Inside a gripper's round body, this frame carries two equal drives, half a turn apart, at up to 60 °C. The datum is the centre of its underside, which stands in a round dish 130.5 mm across; y runs along the drive shafts.

One shaft lies at x 23.4, z 26.3 mm. Its 19 mm bearing, 5 wide, is centred at y −10 and loaded with 330 N; its 13 mm bearing spans y 22 to 27, with 120 N. Between them turns a spring collar 18.6 mm across, which reaches y 21.6. The drive enters from −y. Its 20 × 40 mm servo has ears on y −23, with screws 10 × 48 mm apart round z 36.3. Cords rise at x 21.4 and 34.6, leaning 10° inward, and are hooked on by hand. M3 screws go down at x 9.5 and 46.5, y ±16.5, with 3 mm dowels between. A board sits at z 65.5 on M3 screws at ±37, ±18.5. Hexagonal 5 mm posts stand at z 3, radius 59.5, at 47, 150, 227 and 340° anticlockwise from −y, each held by an M3 screw from below. Yearly need: 300.

A mould for this shape would need slides on several sides, which 300 a year don't repay. It is printed solid in ASA, which stands 60 °C, upright on its 3 mm base.

Two walls 2.4 mm thick run across the shafts, joined by a central web. The ends stay open, so that a hand can reach the cords. Each servo stands in a pocket of the wall with 0.3 mm of play, because the bearings locate the shaft.

Both bearing seats are reamed in line after printing. The inner one is a pedestal 5.4 mm thick on a leg 21 mm wide: 330 / (21 × 5.4) = 2.9 MPa. The load leans 10° with the cords, so it also bends the leg: at the foot, 23.3 mm below the shaft, 330 × sin 10° × 23.3 / (5.4 × 21² / 6) adds 3.4 MPa. The sum of 6.3 MPa is far below ASA's strength, even at 60 °C. The outer seat sees 120 / (13 × 4.5) = 2.1 MPa. It has a 0.5 mm lead-in at both mouths, since the reamer enters from outside and the bearing from inside.

Ribbed arms 9 mm wide reach out to the posts. Each ends in a cup 9.5 mm high with a funnel, which guides the post in.

The part in build123d (millimetres):

```python
"""Chassis. Its underside, the datum, lies at z = 2.5 here."""

import math
from build123d import *

POST_R, POST_ANGLES = 59.5, (47, 150, 227, 340)  # the posts carry this part; uneven, so that it goes in one way only
EDGE = 0.3
PLATE_FLOOR = 2.5
SPLAY, ROOT_X, ROOT_DROP = 10, 31.2, 15.5
HOLDER_SCREW_X, HOLDER_SCREW_Y = (9.5, 46.5), 16.5  # from the gripper's axis
CORD_X = 6.5
SPOOL_UP = 45
HUB_Y = -12.5
HUB_BEARING, BEARING, BEARING_W, BEARING_Y = (10, 19), (6, 13), 5, 22  # bore and outside of the 6800 beside the servo, and of the 686
TAKE_UP_D = 18.6
SERVO_W = 20
SERVO_L = 40
SERVO_AXIS = 10
EAR_Y = 23
EAR_HOLES = (10, 48)
BASE_T, BASE_X, CORD_WINDOW = 3, 51, (22, 9)
WALL_T, WALL_X, WALL_TOP, WEB_T, WEB_TOP = 2.4, 41, 67, 1.6, 48
WINDOW, WINDOW_Z, WEB_WINDOW = (28, 18), 52, (26, 28)
SERVO_PLAY, BOSS_D, INSERT_L = 0.3, 8, 6
SEAT_WALL, PEDESTAL_W = 3, 5.4  # both seats are reamed in line to H7: the outer rings float, and the servo holds the shaft endways
SEAT_LEAD_IN = 0.5  # at both mouths of the 686's seat: the reamer enters from outside, the bearing on its spool from inside
ARM_W, ARM_RIB = 9, (1.6, 9)  # thick, high
CUP_D, CUP_BORE, CUP_H, CUP_FUNNEL = 9.4, 6.3, 9.5, (0.6, 3)  # high enough to guide the posts before the body's seal begins to press
BOARD_Z = 68
BOARD_HOLES = (74, 37)
M3_CLEAR = 3.4
M3_INSERT_HOLE = 4
SIN, COS, TAN = (f(math.radians(SPLAY)) for f in (math.sin, math.cos, math.tan))
SPOOL_X, SPOOL_Z = ROOT_X - SPOOL_UP * SIN, SPOOL_UP * COS - ROOT_DROP
SERVO_MID_Z = SPOOL_Z + SERVO_L / 2 - SERVO_AXIS
BASE_TOP = PLATE_FLOOR + BASE_T
HOLDER_SCREWS = [(x, y) for x in HOLDER_SCREW_X for y in (-HOLDER_SCREW_Y, HOLDER_SCREW_Y)]
HOLDER_DOWELS = [(x, 0) for x in HOLDER_SCREW_X]
SERVO_SCREWS = [(SPOOL_X + i * EAR_HOLES[0] / 2, SERVO_MID_Z + k * EAR_HOLES[1] / 2) for i in (-1, 1) for k in (-1, 1)]
BOARD_SCREWS = [(i * BOARD_HOLES[0] / 2, k * BOARD_HOLES[1] / 2) for i in (-1, 1) for k in (-1, 1)]
CORD_XS = (-CORD_X, CORD_X)  # closing, opening
TUBE_HOLES = [(ROOT_X + x / COS - (ROOT_DROP + PLATE_FLOOR / 2) * TAN, 0) for x in CORD_XS]
BEARING_SEAT = Pos(SPOOL_X, BEARING_Y + BEARING_W + SEAT_LEAD_IN, SPOOL_Z) * Rot(-90, 0, 0)  # their mouths
HUB_SEAT = Pos(SPOOL_X, HUB_Y + (BEARING_W - PEDESTAL_W) / 2, SPOOL_Z) * Rot(90, 0, 0)
UP, DOWN = (Align.CENTER, Align.CENTER, Align.MIN), (Align.CENTER, Align.CENTER, Align.MAX)
CUT = Mode.SUBTRACT
TURNS = (Rot(0, 0, 180), Rot(0, 0, 0))  # the left side is the right one, turned half round


def polar(r, angle):
    return r * math.sin(math.radians(angle)), -r * math.cos(math.radians(angle))


def both_sides(points):
    return [(s * x, s * y) for s in (-1, 1) for x, y in points]


def turned(points):
    """A solid of revolution about z from (radius, z) corners."""
    with BuildPart() as solid:
        with BuildSketch(Plane.XZ):
            Polygon(*points, align=None)
        revolve(axis=Axis.Z)
    return solid.part


POSTS = [polar(POST_R, a) for a in POST_ANGLES]


def chassis_side():
    """All that the right drive stands in: the front wall with the servo's pocket, the pedestal beside it, and the back wall with the outer bearing."""
    inside, ring = EAR_Y - WALL_T, HUB_BEARING[1] / 2 + SEAT_WALL
    front, back = Plane.XZ.offset(EAR_Y), Plane.XZ.offset(-EAR_Y)
    with BuildPart() as side:
        for wall, k in ((front, -1), (back, 1)):
            with BuildSketch(wall):
                Polygon((0, BASE_TOP), (BASE_X - 5, BASE_TOP), (WALL_X, SPOOL_Z), (WALL_X, WALL_TOP), (0, WALL_TOP), align=None)
                if wall is back:
                    with Locations((SPOOL_X - 3, WINDOW_Z)):
                        RectangleRounded(*WINDOW, 4, mode=CUT)
            extrude(amount=k * WALL_T)
        with BuildSketch(front):
            with Locations(SERVO_SCREWS):
                Circle(BOSS_D / 2)
        extrude(amount=-INSERT_L - 1)
        with Locations([(x, y, BOARD_Z) for x, y in BOARD_SCREWS[2:]]):
            Cylinder(BOSS_D / 2, INSERT_L + 2.5, align=DOWN)
            Hole(M3_INSERT_HOLE / 2, INSERT_L + 2.5)
        with BuildSketch(front):
            with Locations((SPOOL_X, SERVO_MID_Z)):
                RectangleRounded(SERVO_W + 2 * SERVO_PLAY, SERVO_L + 2 * SERVO_PLAY, 1)
            with Locations(SERVO_SCREWS):
                Circle(M3_INSERT_HOLE / 2)
        extrude(amount=-INSERT_L - 1, mode=CUT)
        with BuildSketch(Plane.XZ.offset(-HUB_SEAT.position.Y)):
            with Locations((SPOOL_X, SPOOL_Z)):
                Circle(ring)
                Rectangle(2 * ring - 4, SPOOL_Z - BASE_TOP, align=DOWN[1:])
        extrude(amount=-PEDESTAL_W)
        with Locations(BEARING_SEAT):
            Cone(TAKE_UP_D / 2 + SEAT_WALL + 1, BEARING[1] / 2 + SEAT_WALL, BEARING_SEAT.position.Y - EAR_Y, align=DOWN)
            CounterSinkHole(BEARING[1] / 2, BEARING[1] / 2 + SEAT_LEAD_IN, 2 * BEARING_W, 90)
        with Locations(HUB_SEAT):
            CounterSinkHole(HUB_BEARING[1] / 2, HUB_BEARING[1] / 2 + EDGE, PEDESTAL_W, 90)
        with Locations(Pos(SPOOL_X, inside, SPOOL_Z) * Rot(90, 0, 0)):
            Hole(TAKE_UP_D / 2 + 1, BEARING_Y - inside)  # room for the spring collar
        with Locations(Pos(SPOOL_X, BEARING_Y, SPOOL_Z) * Rot(90, 0, 0)):
            CounterSinkHole(BEARING[1] / 2, BEARING[1] / 2 + SEAT_LEAD_IN, BEARING_W, 90)
    return side.part


side = chassis_side()
with BuildPart() as chassis:
    with BuildSketch(Plane.XY.offset(PLATE_FLOOR)):
        RectangleRounded(2 * BASE_X, 2 * EAR_Y, 3)
        for x, y in POSTS:
            with Locations((x, y / 2)):
                Rectangle(ARM_W, abs(y))
        with Locations(both_sides([((TUBE_HOLES[0][0] + TUBE_HOLES[1][0]) / 2, 0)])):
            SlotOverall(*CORD_WINDOW, mode=CUT)
        with Locations(both_sides(HOLDER_SCREWS + HOLDER_DOWELS)):
            Circle(M3_CLEAR / 2, mode=CUT)
    extrude(amount=BASE_T)
    with Locations(TURNS):
        add(side)
    with BuildSketch(Plane.YZ):
        with Locations((0, (BASE_TOP + WEB_TOP) / 2)):
            Rectangle(2 * EAR_Y - WALL_T, WEB_TOP - BASE_TOP)
            RectangleRounded(*WEB_WINDOW, 6, mode=CUT)
    extrude(amount=WEB_T / 2, both=True)
    # A ribbed arm to each post's cup
    for x, y in POSTS:
        with Locations((x, (y + math.copysign(EAR_Y - 1, y)) / 2, BASE_TOP)):
            Box(ARM_RIB[0], abs(y) - EAR_Y + 1, ARM_RIB[1] - BASE_T, align=UP)
    with Locations([(x, y, PLATE_FLOOR) for x, y in POSTS]):
        Cylinder(CUP_D / 2, BASE_T + CUP_H, align=UP)
        bore, top = CUP_BORE / 2, BASE_T + CUP_H
        add(turned([(0, 0), (M3_CLEAR / 2, 0), (M3_CLEAR / 2, BASE_T), (bore, BASE_T), (bore, top - CUP_FUNNEL[1]), (bore + CUP_FUNNEL[0], top), (0, top)]), mode=CUT)

result = chassis.part
```
